People work beside this machine all day, and this is the cover they see and brush against: the front of the cabinet round its lift and electrics.

- It stands on a deck plate and reaches up to a 3 mm roof whose top is 1035 mm above the deck. Roof and cover are welded.
- The roof is 380 mm wide with R30 corners; the cover follows it.
- At the bottom it is welded round a flat ring, 376.8 mm wide with R28.4 corners.
- On each side, a removable door begins 240 mm behind the front face. Its 3 mm steel frame is welded inside the cover, behind the last 25 mm of that side.
- An M16 cable gland goes through the front, 45 mm right of the middle and 75 mm above the deck.

It carries no machine load, only a person's lean. Dry, dusty hall, white finish. 200 a year.

Front and both corners in one piece leave no seam where people pass, so this is a U of 1.5 mm DC01: a 380 mm back and two 240 mm legs that end at the doors. It is 1032 mm high, up to the roof's underside.

The bends have a 28.5 mm inside radius, which gives the roof's R30 outside. At that radius the sheet is rolled gently or bent in steps, and needs no special press tool. The two rounded corners also stiffen the thin sheet; ring and roof hold its ends, and the door frames its two upright edges.

The blank is laser-cut with its one hole, 16.2 mm for the gland. The piece is too large to tumble, so its cut edges are broken by 0.3 mm on both sides at the bench, while the blank is still flat and easy to reach. Bending, welding and powder coat follow.

The part in CadQuery (millimetres):

```python
"""Front shell."""

import cadquery as cq

EDGE_BREAK = 0.3  # on the cut edges of sheet pieces that a hand meets and that are too large to tumble
BEAM_H = 140
BEAM_Z = 10
DECK_T = 10
DECK_Z = BEAM_Z + BEAM_H + DECK_T
CABINET_W = 380
CABINET_TOP = 1195
CABINET_R = 30
SHELL_L = 240
SHEET = 1.5
ROOF_T = 3
SHELL_H = CABINET_TOP - ROOF_T - DECK_Z
GLAND_AT = (45, 75)


def rounded_block(inset):
    """A block from y = inset to the ends of the legs, with its two back corners rounded."""
    return (
        cq.Workplane("XY", origin=(0, inset, 0))
        .box(CABINET_W - 2 * inset, SHELL_L - inset, SHELL_H, centered=(True, False, False))
        .edges("|Z and <Y")
        .fillet(CABINET_R - inset)
    )


# A U whose back lies on y = 0 and whose legs point to +y.
shell = rounded_block(0).cut(rounded_block(SHEET))
shell = (
    shell.faces("<Z or >Z or >Y")
    .edges()
    .filter(lambda e: abs(e.Length() - SHEET) > 0.001)
    .chamfer(EDGE_BREAK)
)

gland_hole = (
    cq.Workplane("XZ", origin=(GLAND_AT[0], 0, GLAND_AT[1]))
    .circle(16.2 / 2)
    .extrude(-SHEET)
)
shell = shell.cut(gland_hole).edges(cq.selectors.RadiusNthSelector(0)).chamfer(EDGE_BREAK)

result = shell
```
